A robot's hollow forearm needs its lower skin, from the elbow axis to the wrist axis 1,070 mm away. The underside at the elbow is the datum. It stays level to 352 mm, climbs to 166 mm at 628 mm, and runs level again to the wrist. The skin fits between side walls and rounded ends whose inside radii are 88.5 mm at the elbow and 71 mm at the wrist. Hubs of 160 and 126 mm diameter pass through it. An M12 x 1 switch looks down 75 mm before the wrist axis. The forearm is 103 mm deep at the elbow and bends with 0.6 kN m there. Make 60 a year.

This skin is the forearm's compression flange. At the elbow it carries 600,000 / 99 = 6 kN. Just past the hub it is about 173 mm wide, so 4 mm sheet sees 6,000 / (173 × 4) = 9 MPa. S235 is ample, and 4 mm also welds well to the walls.

The blank is laser cut with its taper and holes, then rolled to the crank. Both bends have an inside radius of 150 mm, so the flange force turns gradually and doesn't kink the sheet.

The outline is 0.1 mm smaller all round than the space between walls and ends, so it drops in for welding. The hub holes are 160.4 and 126.4 mm, which leaves 0.2 mm around each hub. The switch's thread is cut straight into the sheet and gives four turns; a lock nut takes up the play.

The model, in CadQuery:

```python
"""Bottom strip."""

import math
import cadquery as cq

SENSOR_THREAD = (12, 1)

FOREARM = 1070
ROOT_R, TIP_R, FOREARM_T, CRANK_R = 92.5, 75, 4, 150
ROOT_FOOT, TIP_FOOT = 2384, 2550
CRANK_START, CRANK_FOOT_END = 352, 628
HOME_SWITCH = 995
HUB_D = 160
WRIST_HUB_D = 126


def hull(r0, r1, length):
    """Two circles along x, joined by their tangents."""
    s = (r0 - r1) / length
    c = math.sqrt(1 - s * s)
    a, b = (r0 * s, r0 * c), (length + r1 * s, r1 * c)
    return (
        cq.Workplane("XY")
        .moveTo(*a)
        .threePointArc((-r0, 0), (a[0], -a[1]))
        .lineTo(b[0], -b[1])
        .threePointArc((length + r1, 0), b)
        .close()
    )


rise = TIP_FOOT - ROOT_FOOT
slope = math.atan2(rise, CRANK_FOOT_END - CRANK_START)
c, s = math.cos(slope), math.sin(slope)

# Distance from each corner of the foot line to the ends of its bend
root_bend = (CRANK_R + FOREARM_T) * math.tan(slope / 2)
tip_bend = CRANK_R * math.tan(slope / 2)

flat_end = CRANK_START - root_bend
ramp_start = (CRANK_START + root_bend * c, root_bend * s)
ramp_end = (CRANK_FOOT_END - tip_bend * c, rise - tip_bend * s)
flat_start = CRANK_FOOT_END + tip_bend
dx, dz = -FOREARM_T * s, FOREARM_T * c

strip = (
    cq.Workplane("XZ")
    .moveTo(-ROOT_R, 0)
    .lineTo(flat_end, 0)
    .tangentArcPoint(ramp_start, relative=False)
    .lineTo(*ramp_end)
    .tangentArcPoint((flat_start, rise), relative=False)
    .lineTo(FOREARM + TIP_R, rise)
    .lineTo(FOREARM + TIP_R, rise + FOREARM_T)
    .lineTo(flat_start, rise + FOREARM_T)
    .tangentArcPoint((ramp_end[0] + dx, ramp_end[1] + dz), relative=False)
    .lineTo(ramp_start[0] + dx, ramp_start[1] + dz)
    .tangentArcPoint((flat_end, FOREARM_T), relative=False)
    .lineTo(-ROOT_R, FOREARM_T)
    .close()
    .extrude(ROOT_R, both=True)
)

# Outline with the holes for the hubs and the home switch
outline = (
    hull(ROOT_R - FOREARM_T - 0.1, TIP_R - FOREARM_T - 0.1, FOREARM)
    .moveTo(0, 0)
    .circle((HUB_D + 0.4) / 2)
    .moveTo(FOREARM, 0)
    .circle((WRIST_HUB_D + 0.4) / 2)
    .moveTo(HOME_SWITCH, 0)
    .circle(SENSOR_THREAD[0] / 2)
    .extrude(300, both=True)
)

result = strip.intersect(outline)
```
